Two panels on a rover face each other across a flat ball bearing 8 mm high and 136 mm across. They must end up 10 mm apart, so that screw heads between them can pass. We want equal packing on both faces of the bearing, two equal pieces to a face, which makes 400 pieces a year. Four M4 screws at 45° to the upright go through each panel and its packing into the bearing. They lie on a 90 mm circle on one face and on a 76 mm circle on the other. One part number has to serve both. A 56 mm opening in the middle must stay free for leads. The screws clamp the packing, and a step adds up to 560 N of pull at one screw. Dry outdoor use.

Ten less eight leaves 2 mm, so each face gets 1 mm. The packing is only squeezed, and flat 1 mm acrylic cut on the laser does that without tooling.

Each piece is half a ring, 136 mm outside like the bearing and 56 mm inside like the opening. A 0.5 mm seam between the halves keeps them from riding up on each other.

One round hole to a screw would need a version for each screw circle, and holes on both circles in one piece would leave a web of only 2.5 mm between them. Instead, two radial slots 4.5 mm wide run from the bore out to the 90 mm circle, so the same piece takes a screw at a radius of 38 or 45 mm. The slots lie at 45° either side of the half ring's middle, which gives each half two screws. They hold it in place without glue.

The part in CadQuery (millimetres):

```python
"""Spacer. Half a ring; its open slots take the screws of either turntable ring."""

import cadquery as cq

CLEAR = {3: 3.4, 4: 4.5, 5: 5.5}  # ISO 273 clearance holes
TURNTABLE_D = 136
OPENING_D = 56  # free for leads
FRONT_PCD = 90
SPACER_T, SPACER_SEAM = 1, 0.5

slots = (
    cq.Workplane("XY")
    .polarArray((OPENING_D + FRONT_PCD) / 4, 45, 360, 4)
    .slot2D((FRONT_PCD - OPENING_D) / 2 + CLEAR[4], CLEAR[4])
    .extrude(SPACER_T)
)
half = cq.Workplane("XY", origin=(SPACER_SEAM / 2, 0, 0)).box(
    TURNTABLE_D, 2 * TURNTABLE_D, SPACER_T, centered=(False, True, False)
)

spacer = (
    cq.Workplane("XY")
    .circle(TURNTABLE_D / 2)
    .circle(OPENING_D / 2)
    .extrude(SPACER_T)
    .cut(slots)
    .intersect(half)
)

result = spacer
```
